This cover closes the drive end of the upper roll's bearing housing on a tow crimper. It holds the ball bearings' outer rings endwise and carries a 42 x 55 x 7 mm rotary seal.

Measure from the housing's outer face, on the roll axis. The housing is 130 mm across with a 72 mm bore. In it, 5 mm deep, lies the shim on the outer bearing ring, 56 mm inside. The drive hub turns at 530 rpm. It is 42 mm in diameter out to 21 mm, then widens to 50 mm. Three M6 threads lie on a 110 mm circle, at 60, 180 and 300 degrees from straight down. Below, the lower roll's cover comes up to 63 mm from this axis.

Fresh grease is pumped in weekly, and the spent grease must leave at the bottom without passing the seal. The head is hosed down. Yearly need: 40.

The cover is mostly round, so I turn it from C45 and then mill the flat and drill the holes. Electroless nickel protects it from the hosing.

- **Spigot:** 71.9 mm across and 5 mm long, it reaches the shim and clamps the bearing rings. Its groove leaves 1.2 mm for a 1.5 mm O-ring, which is squeezed by a fifth.
- **Flange:** 130 mm across and 11 mm thick. The screw heads sink 6.5 mm and still have 4.5 mm under them.
- **Flat:** a full circle would reach 65 mm down and hit the lower cover. Cut off at 57 mm, it leaves 6 mm between them.
- **Seal seat:** it lies in a cone 8 mm high, whose top stays 2 mm short of the wider hub.
- **Leak hole:** a slanted 3 mm hole runs from behind the seal to the lower side of the cone, so spent grease leaves before it can press on the lip.

The part in build123d (millimetres):

```python
"""Upper drive cover.

z runs outward along the roll's axis, from the middle of the roll; the housing's outer face lies at z = 116.5.
+x points straight down, toward the lower roll.
"""

from math import cos, radians, sin
from build123d import *

CLEAR = {4: 4.5, 5: 5.5, 6: 6.6, 8: 9, 10: 11}  # ISO 273 medium
SINK_D = {4: 8, 5: 9, 6: 11, 8: 14.5, 10: 17.5}
SINK = {4: 4.5, 5: 5.5, 6: 6.5, 8: 8.5, 10: 11}
POINT = 0.3  # a drill's point, in diameters
SHIM_RING = 0.5  # DIN 988, picked in steps of 0.05 at assembly
HALF_W = 102.5
CAP_H = 57
FLANGE_D, FLANGE_T = 130, 14
FLANGE_END = HALF_W + FLANGE_T
COVER_PCD, COVER_ANGLES = 110, (60, 180, 300)
NEEDLE_AT = 50
NEEDLE_W = 22
RING_AT = NEEDLE_AT + NEEDLE_W
RING_W = 5
BALL_AT = RING_AT + RING_W
BALL_D = 72
BALL_W = 17
COVER_T, CONE_D, CONE_TOP, CONE_H = 11, 86, 60, 8
COVER_END = FLANGE_END + COVER_T
COVER_SPIGOT = BALL_D - 0.1  # ISO 286 e8 in the bearing bore
ORING_CORD = 1.5
ORING_AT = FLANGE_END - 2.5
ORING_ROOT, ORING_GROOVE = BALL_D - 1.6 * ORING_CORD, (ORING_AT - 1, ORING_AT + 1)  # squeezes the cord by a fifth
SEAL_BORE, SEAL_D, SEAL_W = 42, 55, 7  # DIN 3760 42 x 55 x 7
HUB_AT = BALL_AT + 2 * BALL_W
HUB_END = 166.5
SPIGOT_AT = HUB_AT + SHIM_RING  # through a shim the drive cover clamps the pair's outer rings together
LEAK_D = 3
UP, DOWN = (0, 0, 1), (0, 0, -1)
RIGHT = (1, 0, 0)
ON_FACE = (Align.CENTER, Align.CENTER, Align.MIN)


def outline(plane, points):
    """A closed sketch through (u, v) corners; a third number rounds that corner."""
    with BuildSketch(plane) as sketch:
        Polygon(*[p[:2] for p in points], align=None)
        for u, v, radius in (p for p in points if len(p) == 3):
            fillet(sketch.vertices().sort_by_distance((u, v, 0))[0], radius)
    return sketch.sketch


def oblong(u0, u1, v0, v1, *radius):
    return [(u0, v0, *radius), (u1, v0, *radius), (u1, v1, *radius), (u0, v1, *radius)]


def along_z(points, z0, z1, mode=Mode.ADD):
    """Extrudes an (x, y) outline."""
    extrude(outline(Plane.XY.offset(z0), points), z1 - z0, dir=UP, mode=mode)


def turn(profile, mode=Mode.ADD):
    """Revolves a profile of (diameter, z) corners about z; a third number chamfers that corner."""
    with BuildSketch(Plane.XZ) as sketch:
        Polygon(*[(p[0] / 2, p[1]) for p in profile], align=None)
        for d, z, size in (p for p in profile if len(p) == 3):
            chamfer(sketch.vertices().sort_by_distance((d / 2, z, 0))[0], size)
    revolve(sketch.sketch, Axis.Z, mode=mode)


def drill(places, way, d, depth, point=False):
    with Locations(*[Plane(p, z_dir=way) for p in places]):
        Cylinder(d / 2, depth, align=ON_FACE, mode=Mode.SUBTRACT)
        if point:
            with Locations((0, 0, depth)):
                Cone(d / 2, 0, POINT * d, align=ON_FACE, mode=Mode.SUBTRACT)


def counterbore(places, way, d, through, sink=None):
    drill(places, way, CLEAR[d], through)
    drill(places, way, SINK_D[d], sink or SINK[d])


def circle_of(pcd, angles, z):
    return [(pcd / 2 * cos(radians(a)), pcd / 2 * sin(radians(a)), z) for a in angles]


def nip_flat():
    """The flat that lets two flanges stand closer than their diameter."""
    along_z(oblong(CAP_H, FLANGE_D, -FLANGE_D, FLANGE_D), 0, HUB_END, Mode.SUBTRACT)


def leak_hole(down):
    """Mouth, way, diameter and depth of a drive cover's slanted leak hole."""
    top = COVER_END + CONE_H
    mouth = Vector(down) * (CONE_D + CONE_TOP) / 4 + Vector(0, 0, top)
    return mouth, Vector(down) * (SEAL_D / 2 - 1) + Vector(0, 0, FLANGE_END) - mouth, LEAK_D, top - HUB_AT


down = RIGHT

top, seal_floor = COVER_END + CONE_H, COVER_END + CONE_H - SEAL_W
with BuildPart() as cover:
    turn([(BALL_D - 10, SPIGOT_AT), (COVER_SPIGOT, SPIGOT_AT, 0.5), (COVER_SPIGOT, FLANGE_END), (FLANGE_D, FLANGE_END, 0.5), (FLANGE_D, COVER_END, 0.5),
          (CONE_D, COVER_END), (CONE_TOP, top), (SEAL_D, top, 0.5), (SEAL_D, seal_floor), (SEAL_BORE + 2, seal_floor),
          (SEAL_BORE + 2, FLANGE_END), (BALL_D - 10, FLANGE_END)])
    turn(oblong(ORING_ROOT, BALL_D, *ORING_GROOVE), Mode.SUBTRACT)
    nip_flat()
    counterbore(circle_of(COVER_PCD, COVER_ANGLES, COVER_END), DOWN, 6, COVER_T)
    mouth, *drilling = leak_hole(down)
    drill([mouth], *drilling)

result = cover.part
```
